People push and tilt a heavy washing robot by a tubular handlebar, whose two legs run down outside a pair of sheet-metal uprights. A clip ties each leg to its upright; a bolt 250 mm lower holds the leg's end.

Requirements for the clip:
- Leg: stainless tube of 25 mm, parallel to the upright, its axis 30 mm from the upright's outer face.
- Upright: 3 mm thick, with two 6.6 mm holes on a line square to the leg, 11 mm to each side of its axis. Leg and upright lean 21 degrees, so the holes are not level.
- The joint must be undone from inside the upright, because the leg blocks the outside.
- Worst load: 240 N across the leg, fore and aft.
- It should stay with the handlebar when that is taken off.
- Washdown with disinfectant. Two per machine, 200 a year.

Because the screws come from inside, the thread has to be on the clip. Because the clip stays with the bar, it can be welded there. Both suit a small angle of 3 mm stainless 304, laser-cut and folded once.

One leg of the angle lies square to the tube and has a 25.3 mm hole, so it slides on and is welded round. At least 8 mm of metal is left round the hole, and the outer corners are rounded at 12 mm.

The other leg folds down along the upright, with its outer face exactly 30 mm from the tube's axis. It has two 8.7 mm holes, 22 mm apart, for self-clinching M6 nuts. These sit on the side toward the tube, where no spanner would fit.

The flange lies flat on the upright, so the 240 N passes as friction and shear at two M6 screws. The closed ring round the tube spreads it into the thin wall. The load acts 30 mm out from the upright and 23.5 mm above the screws, so it also twists the flange. Each screw then takes about 280 N in shear, and one of them up to 240 x 30 / 32 = 225 N in pull, which is little for an M6.

The model, in CadQuery:

```python
"""Handlebar clip."""

import cadquery as cq

CLINCH = {4: 5.4, 5: 6.4, 6: 8.7}          # holes for clinch nuts
UPRIGHT_Y = 165
BAR_D = 25
BAR_Y = 195

CLIP_HOLES = [(x, -22) for x in (-11, 11)]


def make_handlebar_clip():
    back = BAR_Y - UPRIGHT_Y - 6
    t, leg = 3, 30
    clip = (
        cq.Workplane("YZ")
        .moveTo(21, 0)
        .lineTo(21, t)
        .lineTo(-back, t)
        .tangentArcPoint((-back - 2 * t, -t), relative=False)
        .lineTo(-back - 2 * t, -t - leg)
        .lineTo(-back - t, -t - leg)
        .lineTo(-back - t, -t)
        .tangentArcPoint((-back, 0), relative=False)
        .close()
        .extrude(21, both=True)
        .edges("|Z and >Y")
        .fillet(12)
    )
    bar_hole = cq.Workplane("XY").circle((BAR_D + 0.3) / 2).extrude(t)
    clip_holes = (
        cq.Workplane("XZ", origin=(0, -back, 0))
        .pushPoints(CLIP_HOLES)
        .circle(CLINCH[6] / 2)
        .extrude(10)
    )
    return clip.cut(bar_hole).cut(clip_holes)


result = make_handlebar_clip()
```
